Liquid sucked in through a spin coater's vacuum chuck has to be caught before it reaches the vacuum supply. Design the jar for it, which hangs from a metal head behind the machine. Heights are from the head's underside.

- Head: an M36 × 1.5 socket, 17 mm deep, threaded up to 14.5 mm. Its mouth widens at 45° to 41.5 mm, as the seat of a 35.5 × 2 mm O-ring.
- A 6 mm dip tube, 10 mm off the axis, ends 7 mm up. The jar's rim must stand at least 5 mm above this end, as air is drawn off over the rim.
- Capacity below the tube: 15 ml at least.
- The bench is 37 mm below, the machine's wall 23 mm from the axis. Users remove the jar by hand without moving the machine.
- The level must show.
- Outside air presses with up to 0.1 MPa.
- Contents: photoresist, isopropanol, water.
- 120 jars a year.

Height is scarce: the jar has to drop by the length of its neck before it comes free. The neck is 12 mm, which puts the rim 5 mm above the tube's end when the collar is closed. The body hangs down 21 mm, so removal takes 33 of the 37 mm.

The bore of 30 mm passes the dip tube with 2 mm to spare. From the inner floor to the tube's end it is 25 mm high and holds π/4 × 30² × 25 = 17.7 ml.

PMP is clear and withstands resist solvents that would craze acrylic or polycarbonate. The jar is turned from bar, because 120 a year would not pay for a mould. The floor is 3 mm thick; air pressure bends it with about 1.24 × 0.1 × (15 / 3)² = 3 MPa, which is low for this plastic.

A 44 mm collar closes the O-ring's seat, and clears the wall by 1 mm. Above it the neck is plain for 2.5 mm, so the ring seals on a smooth surface and not on thread.

This plain land has to be short: the seat narrows to the land's 36 mm at a height of 2.75 mm, so a land of 3 mm would strike the start of the head's thread and hold the collar 0.25 mm open. The rim would then stand only 4.75 mm above the tube's end, short of the 5 mm needed. At 2.5 mm the land ends 0.25 mm below the thread, and the collar closes.

The part in OpenSCAD (millimetres):

```openscad
// Catch jar. Clear, so that its level shows; it takes 17 ml below the dip tube. It hangs 16 above the bench and is free after 12, unscrewed by its foot, which is knurled after turning (not drawn)

$fn = 96;

JAR_THREAD = 36;
JAR_D = 35;
JAR_BORE = 30;
JAR_L = 21;
JAR_FLOOR = 3;
JAR_COLLAR_D = 44;
JAR_COLLAR_T = 4;
JAR_NECK = 12;
JAR_LAND = 2.5;  // ends below the head's thread, which starts at 2.75
JAR_RELIEF = 3;

// Revolves an outline of [diameter, height] about z.
module turned(outline) {
    rotate_extrude()
        polygon([for (p = outline) [p[0] / 2, p[1]]]);
}

root = JAR_THREAD - 2.4;
relief = JAR_LAND + JAR_RELIEF;
floor_z = JAR_FLOOR - JAR_L;

turned([
    [0, -JAR_L], [JAR_D - 2, -JAR_L], [JAR_D, 1 - JAR_L], [JAR_D, -JAR_COLLAR_T],
    [JAR_COLLAR_D, -JAR_COLLAR_T], [JAR_COLLAR_D, 0],
    [JAR_THREAD, 0], [JAR_THREAD, JAR_LAND], [root, JAR_LAND], [root, relief],
    [JAR_THREAD, relief], [JAR_THREAD, JAR_NECK - 1], [JAR_THREAD - 2, JAR_NECK],
    [JAR_BORE, JAR_NECK], [JAR_BORE, floor_z], [0, floor_z]
]);
```
